- Shell of a child's wrist-driven prosthetic left hand. It carries the digits and guides their cords. 20 a year.
- Datum: y ahead of the wrist axis, z above the rim, x toward the thumb.
- Wearer's palm: 42 wide, 20 thick, ends at y 50.
- Wrist axis at z 8. Forearm ears reach x ±24.9, radius 8; pins 5.6 diameter; caps 16 across outside.
- Four fingers: tongues 5.2 wide, 14 pitch, pivot at y 70, z 6, on 4.1 mm snap pins. They swing down 90° from straight, where a lug up to 9 above the pivot needs a stop.
- Thumb: same tongue, pivot at (39, 32.3, 9), pointing sideways and 7° up, hinge tipped 30°.
- Each digit has a 0.9 line, which leaves rearward about 19 above the wrist axis, and a 1.8 elastic, which must be tied to this shell.
- Strap screws 2.5 × 6 at y 14.5 and 46.5, z 6, both walls.
- Loads: 22 N per line, 72 N per wrist pivot. Sweat, up to 40 °C.

Each hand is fitted to one child, so the palm is filament-printed in PLA, rim down with support under the vault.

The socket is 55 mm wide and 26.4 mm high inside, which leaves room for padding round a 42 mm palm. The wall is about 4 mm at the crown, thick enough to sink the cord channels and keep at least 1.5 mm under them.

Line and elastic share a channel 3.8 mm wide. Its bed climbs at 6° from the rear bridge, where the elastics are tied, follows the dome and rolls into the knuckle's shaft on a 5 mm radius. It is convex throughout, so a taut line lies on it and meets no edge.

The finger slots are 5.8 mm wide, which leaves 8.2 mm walls between them. A bar across their tops stops the lugs. The knuckle pins snap into a slot under the middle, where they can be released. The thumb's cords run in one curved 3.4 mm bore.

The model, in build123d:

```python
"""Palm."""

from functools import cache
from math import atan2, cos, degrees, pi, sin
from build123d import *

WRIST_Z = 8
KNUCKLE_Y, KNUCKLE_Z = 70, 6
FINGER_PITCH = 14
FINGER_X = [FINGER_PITCH * k for k in (1.5, 0.5, -0.5, -1.5)]
THUMB_AT = (39, 32.3, 9)
THUMB_ROLL, THUMB_RISE = 30, 7  # rolled so that it closes toward the index finger
JOINT_R, JOINT_GAP = 6, 0.4
BORE = 4.5
PIN_FLAT = 3.4
SLOT_W = 5.8
HEAD_W = 5.6
BARB = 0.35
BARB_L = 1
BARB_ROOM = 0.3  # between a barb's square back and its ledge when the pin's head is seated
CATCH = BORE - 2 * BARB  # across the straight ledges of the last hole that a pin passes, behind which its barbs spread
SNUG = 0.1  # on a face of a pin, where it doesn't turn
PLAY = 0.2
LEAD_IN = 0.3
LUG_Z = 9
PALM_ROWS = [(5.8, 30.5, 28.5, 4), (17, 30.9, 29.6, 3.6), (27, 31.8, 30.6, 3.2), (38, 32.3, 30.7, 3), (48, 31.6, 28.9, 3),
             (56, 30.2, 25, 3.1), (62, 28.6, 19.8, 3.3), (67, 26.6, 14, 3.6)]
PALM_ROOM = [(5, 25.6, 24.8, 3.8), (17, 26.2, 25.7, 3.5), (27, 27.1, 26.4, 3.2), (38, 27.5, 26.4, 3), (47, 27, 24.7, 2.9),
             (53, 26, 22, 2.9), (58, 24.8, 18.2, 3)]  # leaves 1.5 or more under every cord bed
EAR_R = 8
PALM_EAR = (25.2, 29.8)
EAR_SWEEP = [(1.4, 15.85), (4, 15.8), (6.4, 16.6)]  # y, z of the curve from an ear's top into the palm
BLOCK_HALF, BAR_Z, BAR_EDGE = 27, 15.2, 0.6  # knuckle block, and the stop bar over its slots
SHAFT = (-8.5, -4)  # cord shaft behind a knuckle
KNUCKLE_SEAT, PUSH_SLOT_W = 25.6, 3.4
LONG_HEAD = 2.6
THUMB_FORK_W, THUMB_FORK_L = 15, 16
THUMB_GUSSET = (-3.5, 5)  # where the fork's front face begins to flare, and by how much
THUMB_SHAFT_Y, THUMB_SHAFT_D, THUMB_SHAFT_L = -7, 4.4, 12
BRIDGE_Y, BRIDGE_SIDE = (5.8, 14.2), [(26.5, 20), (19, 30.2), (8, 31.8)]  # the cord bridge at the wrist: its faces, and x, z of half its outline
BRIDGE_EDGE = 0.7
BRIDGE_RAMP = [(13.8, 1.1), (16.2, 1.7), (18.6, 2), (21, 2.2)]  # y, and how far the bridge's outline has sunk there as it runs out into the dome
THUMB_GUIDE = (14, 25, 9.5, 31.5, 30.2)  # x from, x to, y from, y to, top
VALLEY_R = (2.1, 1.1)  # between the two outer shafts of each side: at its ends and at its waist
SMALL_HOLE = 2
CROWN_HOLE_Y, SHOULDER_HOLE = 38, (28, 15.5, 21.5)
STRAP_SCREW_Y, STRAP_SCREW_Z, STRAP_PILOT_D = (14.5, 46.5), 6, 2
STRAP_SEAT, STRAP_LAND = 25.7, (3.5, 5.7, 1.8)  # a flat land, level with the wall at the rear screw: its radius, and radius and depth where it has run out
STRAP_LEAN = 10  # the seats face down so far that a straight driver passes under the opposite rim
RIM_HOLES = [(28.6, 12), (29, 23), (29.9, 41), (28.6, 52), (14, 60.5), (0, 60.5)]  # for lacing on a leather palm
GUIDES = [(7.8, 28), (0, 28.1), (-7.8, 28), (-15.6, 27), (15.6, 27.2)]  # x, z of the tunnels' rear mouths, index to thumb
GUIDE_H, GUIDE_RISE, GUIDE_L = 3, 6, 14  # a finger's tunnel: its height, and slope and length of the straight bed through it
CHANNEL_W, CHANNEL_R = 3.8, 1.1
CHANNEL_ROWS = [(33, 1.8), (43, 1.7), (52, 1.6), (59.5, 1.6)]  # y, depth
SHAFT_LIP_R, SHAFT_DIVE = 5, 76  # the bed rolls into the shaft until it is steeper than the line
MOUTH_R, BAR_LIP_R, BAR_LIP_W = 0.8, 1.5, 3.4  # on the tunnels' rear mouths, and under the stop bars where the elastics turn
THUMB_WAY = [(31.5, 31.6, 10), (30, 28.5, 16.5), (25.6, 25.8, 24.2), (19.9, 21.4, 27.6), (16.4, 14.2, 27.7)]  # its axis, from the shaft to the bridge
THUMB_WAY_D = 3.4  # for elastic and line side by side
THUMB_EYE, THUMB_EYE_R = [(20.4, 22.2), (16.8, 18.6), (15.5, 14.6), (17, 14.6), (18.4, 18)], 0.8  # where its elastic comes out: corners, and the radius round them
WRIST_PIN_D = 5.6
WRIST_BORE = WRIST_PIN_D + 2 * PLAY
CAP_T = 4
STRAP_T = 1.5
STRAP_Y = sum(STRAP_SCREW_Y) / 2
STRAP_SCREW_D = 2.5
STRAP_SCREW_L = 6
STRAP_EDGE = 2 * STRAP_SCREW_D
STRAP_TAB_W = STRAP_SCREW_Y[1] - STRAP_SCREW_Y[0] + 2 * STRAP_EDGE
THUMB_ROOT = Pos(THUMB_AT) * Rot(0, 0, -90) * Rot(0, THUMB_ROLL, 0) * Rot(THUMB_RISE, 0, 0)
FINGER_ROOTS = [Pos(x, KNUCKLE_Y, KNUCKLE_Z) for x in FINGER_X]
THUMB_SEAT, THUMB_CATCH = THUMB_FORK_W / 2 - LONG_HEAD, THUMB_FORK_W / 2 - BARB_L - BARB_ROOM
KNUCKLE_CHEEK = (FINGER_PITCH - SLOT_W) / 2  # half the wall between the middle and ring fingers
STRAP_SEATS = {side: Pos(side * STRAP_SEAT, 0, STRAP_SCREW_Z) * Rot(0, -side * (90 + STRAP_LEAN), 0) for side in (1, -1)}  # z points out of the seat
STRAP_SCREWS = [seat * Pos(0, y, 0) for seat in STRAP_SEATS.values() for y in STRAP_SCREW_Y]
LOW, HIGH = (Align.CENTER, Align.CENTER, Align.MIN), (Align.CENTER, Align.CENTER, Align.MAX)


def across(y):
    """The plane across the hand at y, with x to the right and z up; it extrudes toward -y."""
    return Plane.XZ.offset(-y)


def slab(x0, x1, y0, y1, z0, z1):
    return Solid.make_box(x1 - x0, y1 - y0, z1 - z0, Plane((x0, y0, z0)))


def arch(half, high, full):
    """Points over an arch from right to left. full: 2 is an ellipse, 4 is square in the shoulders."""
    turns = [pi * k / 16 for k in range(17)]
    reach = [(abs(cos(t)) ** full + abs(sin(t)) ** full) ** (-1 / full) for t in turns]
    return [(half * r * cos(t), round(high * r * sin(t), 6)) for t, r in zip(turns, reach)]


def vault(rows, below=0):
    """A smooth solid through arches that stand on z = 0, or so far below."""
    with BuildPart() as body:
        for y, half, high, full in rows:
            with BuildSketch(Plane((0, y, -below), (1, 0, 0), (0, -1, 0))):
                with BuildLine():
                    curve = Spline(*arch(half, high + below, full), tangents=((0, 1), (0, -1)))
                    Line(curve @ 1, curve @ 0)
                make_face()
        loft()
    return body.part


@cache
def palm_dome():
    return vault(PALM_ROWS)


def channel_plane(finger):
    """The upright plane of a finger's cord way; its x runs from the tunnel's rear mouth toward the knuckle's shaft."""
    mouth = Vector(GUIDES[finger][0], BRIDGE_Y[0])
    along = Vector(FINGER_X[finger], KNUCKLE_Y + sum(SHAFT) / 2) - mouth
    return Plane(mouth, along, along.cross(Vector(0, 0, 1)))


def on_dome(x, y):
    """Point and normal on the back of the palm."""
    return max(palm_dome().find_intersection_points(Axis((x, y, 0), (0, 0, 1))), key=lambda hit: hit[0].Z)


@cache
def channel_bed(finger):
    """The bed in its plane: straight through the tunnel, over the dome, round the lip and down into the shaft."""
    plane, rise = channel_plane(finger), Vector(1, 0).rotate(Axis.Z, GUIDE_RISE)
    mouth, points = Vector(0, GUIDES[finger][1] - GUIDE_H / 2), []
    for y, depth in CHANNEL_ROWS:
        run = (y - BRIDGE_Y[0]) / plane.x_dir.Y
        point, normal = on_dome(plane.origin.X + run * plane.x_dir.X, y)
        points.append((run, point.Z - depth / normal.Z))
    fall = degrees(atan2(normal.dot(plane.x_dir), normal.Z))
    with BuildLine(mode=Mode.PRIVATE):
        straight = Line(mouth - rise, mouth + rise * GUIDE_L)
        crown = Spline(straight @ 1, *points, tangents=(rise, Vector(1, 0).rotate(Axis.Z, -fall)))
        lip = JernArc(crown @ 1, crown % 1, SHAFT_LIP_R, fall - SHAFT_DIVE)
        dive = Line(lip @ 1, lip @ 1 + (lip % 1) * 5)
    return [straight, crown, lip, dive]


def trough(finger):
    """What is cut away for a channel and its tunnel, which share one bed."""
    plane, bed = channel_plane(finger), channel_bed(finger)
    start, end = bed[0] @ 0, bed[-1] @ 1
    eaves = [start + (0, GUIDE_H) + (bed[0] % 0) * run for run in (BRIDGE_Y[1] - BRIDGE_Y[0] + 0.6, 0)]
    with BuildPart() as body:
        with BuildSketch():
            with BuildLine():
                add(bed)
                roof = Line(*eaves)
                Line(roof @ 1, start)
                Polyline(end, (end.X + 1, end.Y), (end.X + 1, 40), (eaves[0].X, 40), roof @ 0)
            make_face()
        extrude(amount=CHANNEL_W / 2, both=True)
        fillet([body.edges().sort_by_distance(edge @ 0.5 + (0, 0, side * CHANNEL_W / 2))[0] for edge in (*bed, roof) for side in (1, -1)], CHANNEL_R)
    return plane * body.part


@cache
def thumb_way():
    """The axis of the thumb's cord way: one curve up its shaft, through its guide and through the bridge."""
    x, z = GUIDES[-1]
    rear = Vector(0, -1, 0).rotate(Axis.X, GUIDE_RISE / 2)
    return Edge.make_spline([*map(Vector, THUMB_WAY), Vector(x, BRIDGE_Y[0], z) + rear], [THUMB_ROOT.z_axis.direction, rear])


def seams(part, body):
    """The edges along which an added body meets a part's vault."""
    skin = part.faces().filter_by(GeomType.BSPLINE).sort_by(SortBy.AREA)[-1]
    return [edge for edge in skin.edges() if body.distance_to(edge @ 0.5) < 0.001]


def bore(d, x0, x1):
    """A pivot bore along x with a lead-in at both mouths."""
    r = d / 2
    with BuildPart() as body:
        with BuildSketch():
            Polygon((x0 - 0.1, 0), (x1 + 0.1, 0), (x1 + 0.1, r + LEAD_IN + 0.1), (x1 - LEAD_IN, r), (x0 + LEAD_IN, r), (x0 - 0.1, r + LEAD_IN + 0.1), align=None)
        revolve(axis=Axis.X)
    return body.part


def catch(x0, x1, below=PIN_FLAT / 2, above=PIN_FLAT / 2):
    """The square hole for a pin's neck, entered at x1. The barbs ride over its two ledges in y; its faces in z bear both prongs on edge."""
    with BuildPart() as body:
        for x, wider in ((x0 - 0.1, 0), (x1 - PLAY, 0), (x1 + 0.1, LEAD_IN)):
            with BuildSketch(Plane.YZ.offset(x)):
                with Locations((0, (above - below) / 2)):
                    Rectangle(CATCH + 2 * wider, below + above + 2 * (SNUG + wider))
        loft(ruled=True)
    return body.part


def bridge_outline(y, sunk=0):
    with BuildSketch(across(y)) as section:
        with Locations((0, -sunk)):
            Polygon(*BRIDGE_SIDE, *[(-x, z) for x, z in BRIDGE_SIDE[::-1]], align=None)
        fillet(section.vertices().group_by(Axis.Y)[-1], 40)
        fillet(section.vertices().group_by(Axis.Y)[1], 7)
    return section.sketch


# knuckle block, thumb fork, cord bridge and the thumb's cord guide, which are blended into the dome
with BuildPart() as knuckles:
    with BuildSketch(across(KNUCKLE_Y)) as section:
        Rectangle(2 * BLOCK_HALF, BAR_Z, align=(Align.CENTER, Align.MIN))
        fillet(section.vertices().group_by(Axis.Y)[-1], 4.5)
    extrude(amount=10)
    fillet(knuckles.faces().sort_by(Axis.Y)[-1].edges().sort_by(Axis.Z)[1:], BAR_EDGE)
    with BuildSketch(Plane.YZ):
        with Locations((KNUCKLE_Y, KNUCKLE_Z)):
            Circle(JOINT_R)
    extrude(amount=BLOCK_HALF, both=True)
with BuildPart() as fork:
    half, (flare_y, flare) = THUMB_FORK_W / 2, THUMB_GUSSET
    with BuildSketch(Plane.YZ):
        Polygon((0, LUG_Z), (-THUMB_FORK_L, LUG_Z), (-THUMB_FORK_L, -13), (-9.5, -13), (-JOINT_R - JOINT_GAP, -JOINT_R), (0, -JOINT_R), align=None)
        Circle(JOINT_R)
    extrude(amount=THUMB_FORK_W, both=True)
    with BuildSketch():
        Polygon((half, 10), (-half, 10), (-half, flare_y), (-half - flare, -THUMB_FORK_L), (half, -THUMB_FORK_L), align=None)
    extrude(amount=20, both=True, mode=Mode.INTERSECT)
    fillet([e for e in fork.edges().group_by(Axis.Z)[-1] if abs(e.center().X) > half - 1], 1)
with BuildPart() as bridge:
    extrude(bridge_outline(BRIDGE_Y[1]), amount=BRIDGE_Y[1] - BRIDGE_Y[0])
    fillet([e for f in bridge.faces().filter_by(Plane.XZ) for e in f.edges() if e.center().Z > 23], BRIDGE_EDGE)
with BuildPart() as guide:
    add(slab(*THUMB_GUIDE[:4], 18, THUMB_GUIDE[4]))
    fillet(guide.edges().filter_by_position(Axis.Z, 19, 40), 3.5)
with BuildPart() as thumb_shaft:
    Cylinder(THUMB_SHAFT_D / 2, THUMB_SHAFT_L, align=LOW)
    fillet(thumb_shaft.edges().sort_by(Axis.Z)[-1], 2)

with BuildPart() as palm:
    add(palm_dome())
    fillet(palm.faces().sort_by(Axis.Y)[0].edges().sort_by(Axis.Z)[-1], 0.8)
    for body, blend in ((guide.part, 2.5), (knuckles.part, 1.5), (THUMB_ROOT * fork.part, 2)):
        add(body)
        fillet(seams(palm.part, body), blend)
    loft([bridge_outline(*row) for row in BRIDGE_RAMP])
    add(bridge.part)
    for finger in range(4):
        add(trough(finger), mode=Mode.SUBTRACT)
    add(vault(PALM_ROOM, 1), mode=Mode.SUBTRACT)
    add(slab(20, 60, 10, 60, -20, 0), mode=Mode.SUBTRACT)

    # wrist ears
    for x in (PALM_EAR[0], -PALM_EAR[1]):
        with BuildSketch(Plane.YZ.offset(x)):
            with Locations((0, WRIST_Z)):
                Circle(EAR_R)
            with BuildLine():
                ThreePointArc(*EAR_SWEEP)
                Polyline(EAR_SWEEP[2], (9, EAR_SWEEP[2][1] - 3), (9, 0), (0, 0), EAR_SWEEP[0])
            make_face()
        extrude(amount=PALM_EAR[1] - PALM_EAR[0])
        add(Pos(0, 0, WRIST_Z) * bore(WRIST_BORE, x, x + PALM_EAR[1] - PALM_EAR[0]), mode=Mode.SUBTRACT)

    # room for the caps and for the gauntlet's ears
    for side in (1, -1):
        with Locations(Pos(side * PALM_EAR[1], 0, WRIST_Z) * Rot(0, side * 90, 0)):
            Cylinder(EAR_R + JOINT_GAP, CAP_T, align=LOW, mode=Mode.SUBTRACT)
    with Locations(Pos(0, 0, WRIST_Z) * Rot(0, 90, 0)):
        Cylinder(EAR_R + JOINT_GAP, 2 * PALM_EAR[0], mode=Mode.SUBTRACT)

    # finger slots, with a cord shaft behind the stop bar
    roof = JOINT_R + JOINT_GAP
    for root in FINGER_ROOTS:
        add(root * slab(-SLOT_W / 2, SLOT_W / 2, SHAFT[0] + 1.5, 10, -10, roof), mode=Mode.SUBTRACT)
        with BuildSketch(Plane(root)):
            with Locations((0, sum(SHAFT) / 2)):
                RectangleRounded(SLOT_W, SHAFT[1] - SHAFT[0], 1.4)
        extrude(amount=20, both=True, mode=Mode.SUBTRACT)

    # a waisted valley parts the dome from the stop bar between the two outer shafts of each side
    ends = [on_dome(x, KNUCKLE_Y + sum(SHAFT) / 2)[0] for x in (FINGER_X[1] + CHANNEL_W / 2, FINGER_X[0] - CHANNEL_W / 2)]
    valley, run = Plane(ends[0], ends[1] - ends[0], (0, 1, 0)), (ends[1] - ends[0]).length
    with BuildSketch(valley):
        with BuildLine():
            waist = ThreePointArc((0, VALLEY_R[0]), (run / 2, VALLEY_R[1]), (run, VALLEY_R[0]))
            Polyline(waist @ 1, (run, 0), (0, 0), waist @ 0)
        make_face()
    mirror(revolve(axis=Axis(valley.origin, valley.x_dir), mode=Mode.SUBTRACT), about=Plane.YZ, mode=Mode.SUBTRACT)

    # knuckle pins: bore, head seats, and the slot from below in which their barbs catch
    with Locations((0, KNUCKLE_Y, KNUCKLE_Z)):
        with PolarLocations(0, 2):
            add([bore(BORE, FINGER_X[1], KNUCKLE_SEAT), catch(PUSH_SLOT_W / 2, KNUCKLE_CHEEK)], mode=Mode.SUBTRACT)
        add(slab(-PUSH_SLOT_W / 2, PUSH_SLOT_W / 2, -3.4, 3.4, -10, 2.6), mode=Mode.SUBTRACT)
    for side in (1, -1):
        with BuildSketch(Plane.YZ.offset(side * KNUCKLE_SEAT)):
            with Locations((KNUCKLE_Y, KNUCKLE_Z)):
                Rectangle(HEAD_W + 2 * PLAY, PIN_FLAT + 2 * PLAY)
        extrude(amount=side * 4, mode=Mode.SUBTRACT)

    # thumb slot, cord shaft, bore and pin seats
    add(THUMB_ROOT * slab(-SLOT_W / 2, SLOT_W / 2, THUMB_SHAFT_Y, 10, -14, roof), mode=Mode.SUBTRACT)
    add(THUMB_ROOT * Pos(0, THUMB_SHAFT_Y, 0) * thumb_shaft.part, mode=Mode.SUBTRACT)
    with Locations(THUMB_ROOT * Rot(0, 0, 180)):
        add([bore(BORE, 0, THUMB_FORK_W / 2), catch(-THUMB_CATCH, -SLOT_W / 2)], mode=Mode.SUBTRACT)
        for side, seat in ((1, THUMB_SEAT), (-1, THUMB_CATCH)):
            with Locations((side * THUMB_FORK_W / 2, 0, 0)):
                Box(THUMB_FORK_W - 2 * seat, HEAD_W + 2 * PLAY, PIN_FLAT + 3 * PLAY, mode=Mode.SUBTRACT)

    # the stop bars are rounded underneath
    with BuildSketch(*[Plane(root * Plane.YZ.location) for root in (*FINGER_ROOTS, THUMB_ROOT * Pos(0, THUMB_SHAFT_Y + THUMB_SHAFT_D / 2 - SHAFT[1], 0))]):
        with Locations((SHAFT[1] + BAR_LIP_R - 0.05, roof + BAR_LIP_R - 0.05)):
            Rectangle(2 * BAR_LIP_R, BAR_LIP_R + 1, align=Align.MAX)
            Circle(BAR_LIP_R, mode=Mode.SUBTRACT)
    extrude(amount=BAR_LIP_W / 2, both=True, mode=Mode.SUBTRACT)

    # the thumb's way is one bore, with an eye on top for its elastic; all five rear mouths are rounded
    with BuildSketch(Plane(thumb_way() @ 0, z_dir=thumb_way() % 0)):
        Circle(THUMB_WAY_D / 2)
    sweep(path=thumb_way(), mode=Mode.SUBTRACT)
    with BuildSketch(Plane.XY.offset(THUMB_WAY[-1][2])):
        Polygon(*THUMB_EYE, align=None)
        offset(amount=THUMB_EYE_R)
    extrude(amount=10, mode=Mode.SUBTRACT)
    rear = palm.faces().filter_by(across(BRIDGE_Y[0])).filter_by(lambda face: len(face.inner_wires()) == len(GUIDES))[0]
    fillet([edge for mouth in rear.inner_wires() for edge in mouth.edges()], MOUTH_R)

    # strap screws: low lands, faced level with the wall under the strap's tabs, and pilot holes; three spare holes for another way of strapping
    with Locations(*STRAP_SCREWS):
        Cone(STRAP_LAND[1], STRAP_LAND[0], STRAP_LAND[2], align=HIGH)
        CounterSinkHole(STRAP_PILOT_D / 2, STRAP_PILOT_D / 2 + LEAD_IN, 2 * STRAP_SCREW_L, 90)
    with Locations(*[seat * Pos(0, STRAP_Y, 0) for seat in STRAP_SEATS.values()]):
        Box(3 * STRAP_EDGE, STRAP_TAB_W + 2 * PLAY, STRAP_T, align=LOW, mode=Mode.SUBTRACT)
    for side in (1, -1):
        with Locations(Pos(side * SHOULDER_HOLE[0], *SHOULDER_HOLE[1:]) * Rot(0, side * 55, 0)):
            Cylinder(SMALL_HOLE / 2, 14, mode=Mode.SUBTRACT)
    with Locations((0, CROWN_HOLE_Y, 30)):
        Cylinder(SMALL_HOLE / 2, 10, mode=Mode.SUBTRACT)
    with Locations(*sorted({(side * x, y, 0) for x, y in RIM_HOLES for side in (1, -1)})):
        Cylinder(SMALL_HOLE / 2, 8, mode=Mode.SUBTRACT)

result = palm.part
```
